Design the piece that ties together two upright rods of a tablet holder on a wheelchair.

- Rods: both aluminium, 14.94 mm in diameter, parallel, with their axes 55.07 mm apart.
- One rod carries the tablet and stays fixed in this piece, set once with a key.
- The other rod stands on the tray. The rider's helper must be able to free this piece on it by hand, slide it up or down, and lock it again. A standard hand lever with an M6 x 12 stud is available for that.
- Height: no more than 25 mm along the rods, so that the tablet's clamp has room above.
- Load: a 50 N push, 41 mm above the piece, on the tablet's rod.
- It sits by the rider's right hand. Indoor use, five a year.

Both rods need parallel bores at an exact distance, so the link is one block, milled from 6061 bar with both bores made in the same setting. It is anodised for wear and handling.

The bores are 15 mm, which gives 0.06 mm of clearance: the block slides, yet the push of 50 N x 41 mm = 2 N m can't rock it far over its 20 mm height.

Each end has an M6 thread that runs lengthwise into its bore. A set screw holds the tablet's rod, and the lever presses on the other. Both act in line with the two rods, where the block is longest. The wall there is 8 mm, so an 8 mm set screw ends flush, and the lever's 12 mm stud keeps 4 mm for tightening.

The block is 24 mm wide, which leaves 4.5 mm beside the bores, and 86 mm long. Its upright corners have a 6 mm radius for the hand.

The part in CadQuery (millimetres):

```python
"""Holder link. Joins the two rods of the tablet holder."""

import math
import cadquery as cq

ROD_D = 15
MAIN_ROD = (-255, 48)
SIDE_ROD = (-282, 0)
LINK_SPAN, LINK_END, LINK_H = math.dist(MAIN_ROD, SIDE_ROD), 15.5, 20


def holes(d, spots, length):
    """Holes from each spot along X."""
    tools = cq.Workplane("YZ")
    for p in spots:
        tools = tools.add(cq.Workplane("YZ", origin=p).circle(d / 2).extrude(length))
    return tools.combine()


part = (
    cq.Workplane("XY", origin=(LINK_SPAN / 2, 0, 0))
    .rect(LINK_SPAN + 2 * LINK_END, 24)
    .extrude(LINK_H)
    .edges("|Z")
    .fillet(6)
)
rods = (
    cq.Workplane("XY")
    .pushPoints([(0, 0), (LINK_SPAN, 0)])
    .circle(ROD_D / 2)
    .extrude(LINK_H)
)
part = part.cut(rods)
part = part.cut(holes(6, [(-LINK_END, 0, LINK_H / 2), (LINK_SPAN, 0, LINK_H / 2)], LINK_END))

result = part
```
